The lift axis of a gantry has to slow down before its end stops, and two inductive switches tell it when. We need the target they look at, one for each end of travel, so 50 a year.

It sits on the flat face of an aluminium mast with a 12 mm wall, in a strip 64 mm wide between two rails. The switches are 12 mm in diameter and 30 mm apart along the travel, and run 3 mm off the strip's middle. Their faces stand 5.5 mm from the mast. They see steel at up to 4 mm. Both must switch 200 mm before the buffer is touched, and stay on until its full 30 mm is used up. The mast moves at 1 m/s in oily air.

The length follows from the signal: 200 mm of warning, 30 mm between the switches and 30 mm of buffer make 260 mm.

The target has to be steel, since the switches' 4 mm range is for steel. A 4 mm thick S235 flat leaves 5.5 − 4 = 1.5 mm to the switch faces, well inside that range, while the bare mast at 5.5 mm lies outside it. At 16 mm wide, the bar covers the 12 mm switch with 2 mm to spare each side.

Nothing may stand proud in a 1.5 mm gap, so three M5 countersunk screws hold the bar, 100 mm apart. Their heads need about 2.9 mm of the 4 mm thickness, and they thread into the mast's wall. The bar is sawn from stock flat, drilled and coated.

CAD program (FreeCAD, mm):

```python
"""Mast flag."""

import FreeCAD as App
import Part
from FreeCAD import Vector

UP = Vector(0, 0, 1)
CLEAR = {4: 4.5, 5: 5.5, 6: 6.6, 8: 9, 10: 11, 12: 13.5, 16: 17.5}  # ISO 273, medium
SINK = 2.24  # ISO 10642 head over thread diameter


def grid(xs, ys, zs):
    return [Vector(x, y, z) for x in xs for y in ys for z in zs]


def row(count, pitch):
    return [(k - (count - 1) / 2) * pitch for k in range(count)]


TRIP = {"X": 700, "Y": 700, "Z": 200}
BUFFER_H = 30
SWITCH_APART = 30
FLAG_W, FLAG_T = 16, {"X": 16, "Y": 6, "Z": 4}
FLAG_L = {axis: trip + SWITCH_APART + BUFFER_H for axis, trip in TRIP.items()}
FLAG_HOLES = {axis: grid(row(3, length / 2 - 30), [0], [FLAG_T[axis]]) for axis, length in FLAG_L.items()}


def holes(shape, spots, normal, d, depth, sink=0):
    """Holes into the face with this outward normal, countersunk at 90 degrees to the diameter sink."""
    inward = normal * -1
    for spot in spots:
        shape = shape.cut(Part.makeCylinder(d / 2, depth, spot, inward))
        if sink:
            shape = shape.cut(Part.makeCone(sink / 2, d / 2, (sink - d) / 2, spot, inward))
    return shape.removeSplitter()


def sunk(shape, spots, normal, thread, depth):
    return holes(shape, spots, normal, CLEAR[thread], depth, SINK * thread)


axis = "Z"

bar = Part.makeBox(FLAG_L[axis], FLAG_W, FLAG_T[axis], Vector(-FLAG_L[axis] / 2, -FLAG_W / 2, 0))
bar = sunk(bar, FLAG_HOLES[axis], UP, 5, FLAG_T[axis])

result = bar
Part.show(result)
```
